A status LED sits on a circuit board 8.3 mm inside the inner face of an encoder's rear wall, and its light must be seen from outside. The wall is 2.2 mm thick, with a hole that narrows from 3.3 mm inside to 3.2 mm and then opens to 5.2 mm over the last 0.6 mm. Whatever fills the hole must keep out water at 1 m depth, must not stand proud where it could be knocked, and must leave 1.2 mm above the board for the LED. Temperatures run from -25 to +85 °C, and 20,000 encoders are built a year.

Polycarbonate passes the LED's light even when smoked, is tough and good for 85 °C, and at this volume a small injection mould pays. The part is a round rod, 8.4 mm long, fitted from inside and bonded.

A collar 5 mm across and 1 mm thick bears on the wall's inner face. It sets the depth and gives the adhesive a face to seal on. Parting line and gate also lie there, out of sight, so neither end that passes light is marked.

Through the wall the rod tapers from 3.1 to 3.0 mm, leaving about 0.1 mm all round for adhesive. It stops 0.5 mm below the outer surface, inside the countersink, where it is safe from knocks. The inner end narrows to 2.7 mm for draft and stops 1.6 mm above the board, close over the LED.

The part in CadQuery (millimetres):

```python
"""Light guide. Its collar bears on the housing's inner face at z = 0; the lower end looks at the status LED."""

from math import radians, tan
import cadquery as cq

FLANGE_L = 14.5
HOUSING_L = 38
LENGTH = FLANGE_L + HOUSING_L
BEARING_W = 7
FRONT_BEARING_Z = 8.5
SPACER_L = 3
REAR_BEARING_Z = FRONT_BEARING_Z + BEARING_W + SPACER_L
SHOULDER_Z = REAR_BEARING_Z + BEARING_W
COLLAR_W = 1.5
POST_L = 8
HUB_Z = SHOULDER_Z + COLLAR_W
HUB_FLANGE_T = 1.5
DISC_Z = HUB_Z + HUB_FLANGE_T
DISC_T = 1
OPTICAL_GAP = 0.4
SENSOR_H = 0.9
RIM_Z = DISC_Z + DISC_T + OPTICAL_GAP + SENSOR_H
BOARD_T = 1.6
INTERFACE_Z = RIM_Z + BOARD_T + POST_L
INTERFACE_TOP = INTERFACE_Z + BOARD_T
SLIDE_DRAFT = 1.5
REAR_WALL = 2.2
LIGHT_HOLE = 3.2
LIGHT_SINK = 0.6
INSIDE_Z = LENGTH - REAR_WALL
GUIDE_COLLAR_D, GUIDE_COLLAR_T, GUIDE_PLAY, GUIDE_LIFT = 5, 1, 0.2, 1.6


def section(*points):
    """Half section through the axis, from (diameter, z) corners."""
    return cq.Workplane("XZ").polyline([(d / 2, z) for d, z in points]).close()


def taper(length, angle):
    """What a diameter loses over a drafted length."""
    return 2 * length * tan(radians(angle))


d, top, tip = LIGHT_HOLE - GUIDE_PLAY, REAR_WALL - LIGHT_SINK + 0.1, INTERFACE_TOP + GUIDE_LIFT - INSIDE_Z
guide = section(
    (0, tip), (d - 0.3, tip), (d, -GUIDE_COLLAR_T), (GUIDE_COLLAR_D - 0.05, -GUIDE_COLLAR_T),
    (GUIDE_COLLAR_D, 0), (d + taper(top, SLIDE_DRAFT), 0), (d, top), (0, top),
).revolve(360, (0, 0, 0), (0, 1, 0))

result = guide
```
